- Front housing of a planetary gearbox; carries the output shaft's bearings and bolts to the machine. Depths run from the machine's mounting face toward the motor; angles are counterclockwise seen from the motor.
- Machine: pilot 80 h7, up to 4 high; four M10 screws on a 100 circle at 45°. Nothing else may stand proud.
- Two ball bearings 35 x 72 x 17, the front outer ring starting at -0.5. Their inner rings stand 1.75 apart; for preload, the outer rings must be held 2.0 apart.
- Steel ring gear, 115 across, from depth 31: bore 88 H6 x 13, four M8 threads on a 99 circle at 0°, one 5 mm dowel 9 proud at radius 50, 67.5°.
- A 76 mm disc turns from depth 36.
- Loads: 1,750 N radial, 30 ahead of the face; 2,500 N axial; 192 N m.
- Grease inside, IP54, -25 to +90 °C. 1,000 a year.

Two bearing seats, a pilot and a spigot must share one axis, so I turn them all in one chucking from 6061-T6 tube; the holes follow on the mill. Between the seats I leave a web 2 mm thick with a 65 bore. It spaces the outer rings and takes thrust from both sides: 2,500 N over π x 72 x 2 mm² is only 5.5 MPa.

The seats are 71.95, or 0.05 tight. Warming to 100 °C opens them by 0.13, so the bearings drop in. As drawn they stay tight to about 78 °C. At 90 °C, 12 °C more, they are 72 x 12 x 0.000012 = 0.01 loose. That is no more than a common sliding seat has, and it will do here, because the radial load keeps its direction while the shaft turns and so doesn't make the outer rings creep.

The M8 heads go into counterbores 14 across and 12.5 deep, 4.5 below the face. They leave just 1 mm to the rim. The M10 threads are 16 deep, 1.6 diameters, because aluminium needs the length. Behind, a spigot of 88.02 x 8 centres the ring gear and carries an O-ring groove 1.2 deep. Its 78 bore clears the turning disc by 1 mm all round.

The part in OpenSCAD (millimetres):

```openscad
// Output flange. Origin: the middle of the mounting face.

$fn = 192;
eps = 0.01;

BODY_D = 115;
EDGE = 0.2;  // edge break on the outside of the housing
LEAD = 0.5;  // lead-in chamfer
SMALL_LEAD = 0.3;
POINT_ANGLE = 140;
OUTPUT_BEARING_D = 72;  // 6207-2RS C4
OUTPUT_BEARING_W = 17;
OUTPUT_SEAT_D = OUTPUT_BEARING_D - 0.05;  // R6, shrunk on at 100 C and tight up to 78 C; in aluminium it takes 0.022 of the C4 clearance of 0.037
FLANGE_L = 31;
PILOT_D = 80;
PILOT_H = 4;
PILOT_BORE = 73;
PILOT_BORE_DEPTH = 3;
FRONT_BEARING_AT = -0.5;
BOLT_R = 50;
BOLTS = 4;
MOUNT_M = 10;
MOUNT_ANGLE = 45;
MOUNT_DEPTH = 16;
MOUNT_TAP_DRILL = 8.5;
MOUNT_DRILL_DEPTH = 20;  // how deep the full diameter of the tap drill goes
FRONT_CLEARANCE = 8.4;  // ISO 273; fine under the M8 heads, which bear hard on aluminium
FRONT_BORE_D = 14;
FRONT_BORE_DEPTH = 12.5;
FRONT_BOLT_R = 49.5;  // just inside the mounting circle, so that the counterbores leave a wall of 1 to the rim
WEB_T = 2;
WEB_BORE = 65;
SPIGOT_D = 88;
SPIGOT_OVER = 0.02;
FLANGE_SPIGOT_L = 8;
CARRIER_ROOM_D = 78;
ORING_GROOVE_DEPTH = 1.2;
ORING_GROOVE_W = 2;
ORING_LAND = 3.5;
ORING_GROOVE_D = SPIGOT_D - 2 * ORING_GROOVE_DEPTH;
FRONT_DOWEL_ANGLE = 67.5;
DOWEL_SLIP_D = 5.1;
DOWEL_SLIP_DEPTH = 10;
WEB_AT = FRONT_BEARING_AT + OUTPUT_BEARING_W;
REAR_BEARING_AT = WEB_AT + WEB_T;
CARRIER_ROOM_AT = REAR_BEARING_AT + OUTPUT_BEARING_W;

function drill_point(d) = d / 2 / tan(POINT_ANGLE / 2);

// A drilled blind hole that runs down from z = 0.
module blind_hole(d, depth) {
    rotate_extrude()
        polygon([[0, eps], [d / 2, eps], [d / 2, -depth], [0, -depth - drill_point(d)]]);
}

// A lead-in chamfer at the mouth of a hole that runs down from z = 0.
module hole_mouth(d, mouth) {
    translate([0, 0, -mouth])
        cylinder(h = mouth + eps, r1 = d / 2, r2 = d / 2 + mouth + eps);
}

module tapped_hole(m, depth, core, core_depth) {
    translate([0, 0, -depth])
        cylinder(h = depth + eps, d = m);
    blind_hole(core, core_depth);
}

module polar(r, n, start = 0) {
    for (i = [0 : n - 1])
        rotate([0, 0, start + i * 360 / n])
            translate([r, 0, 0])
                children();
}

// The turned shape: pilot, flange and spigot outside, bearing seats and web inside.
module turned_body() {
    seat_r = OUTPUT_SEAT_D / 2;
    spigot_r = (SPIGOT_D + SPIGOT_OVER) / 2;
    end = FLANGE_L + FLANGE_SPIGOT_L;
    pilot_floor = PILOT_BORE_DEPTH - PILOT_H;

    rotate_extrude()
        polygon([
            // pilot
            [PILOT_BORE / 2 + EDGE, -PILOT_H],
            [PILOT_D / 2 - SMALL_LEAD, -PILOT_H],
            [PILOT_D / 2, -PILOT_H + SMALL_LEAD],
            [PILOT_D / 2, 0],
            // flange
            [BODY_D / 2 - EDGE, 0],
            [BODY_D / 2, EDGE],
            [BODY_D / 2, FLANGE_L - EDGE],
            [BODY_D / 2 - EDGE, FLANGE_L],
            // spigot with its O-ring groove
            [spigot_r, FLANGE_L],
            [spigot_r, end - ORING_LAND - ORING_GROOVE_W],
            [ORING_GROOVE_D / 2, end - ORING_LAND - ORING_GROOVE_W],
            [ORING_GROOVE_D / 2, end - ORING_LAND],
            [spigot_r, end - ORING_LAND],
            [spigot_r, end - LEAD],
            [spigot_r - LEAD, end],
            // carrier room
            [CARRIER_ROOM_D / 2 + LEAD, end],
            [CARRIER_ROOM_D / 2, end - LEAD],
            [CARRIER_ROOM_D / 2, CARRIER_ROOM_AT],
            // rear bearing seat
            [seat_r + LEAD, CARRIER_ROOM_AT],
            [seat_r, CARRIER_ROOM_AT - LEAD],
            [seat_r, REAR_BEARING_AT],
            // web
            [WEB_BORE / 2, REAR_BEARING_AT],
            [WEB_BORE / 2, WEB_AT],
            // front bearing seat and pilot bore
            [seat_r, WEB_AT],
            [seat_r, pilot_floor + PILOT_BORE / 2 - seat_r],
            [PILOT_BORE / 2, pilot_floor],
            [PILOT_BORE / 2, -PILOT_H + EDGE]
        ]);
}

difference() {
    turned_body();

    // front bolts, counterbored from the mounting face
    polar(FRONT_BOLT_R, BOLTS) {
        translate([0, 0, -eps])
            cylinder(h = FLANGE_L + 2 * eps, d = FRONT_CLEARANCE);
        translate([0, 0, -eps])
            cylinder(h = FRONT_BORE_DEPTH + eps, d = FRONT_BORE_D);
    }

    // mounting threads
    polar(BOLT_R, BOLTS, MOUNT_ANGLE)
        mirror([0, 0, 1])
            tapped_hole(MOUNT_M, MOUNT_DEPTH, MOUNT_TAP_DRILL, MOUNT_DRILL_DEPTH);

    // dowel hole in the back face
    translate([0, 0, FLANGE_L])
        polar(BOLT_R, 1, FRONT_DOWEL_ANGLE) {
            blind_hole(DOWEL_SLIP_D, DOWEL_SLIP_DEPTH);
            hole_mouth(DOWEL_SLIP_D, SMALL_LEAD);
        }
}
```
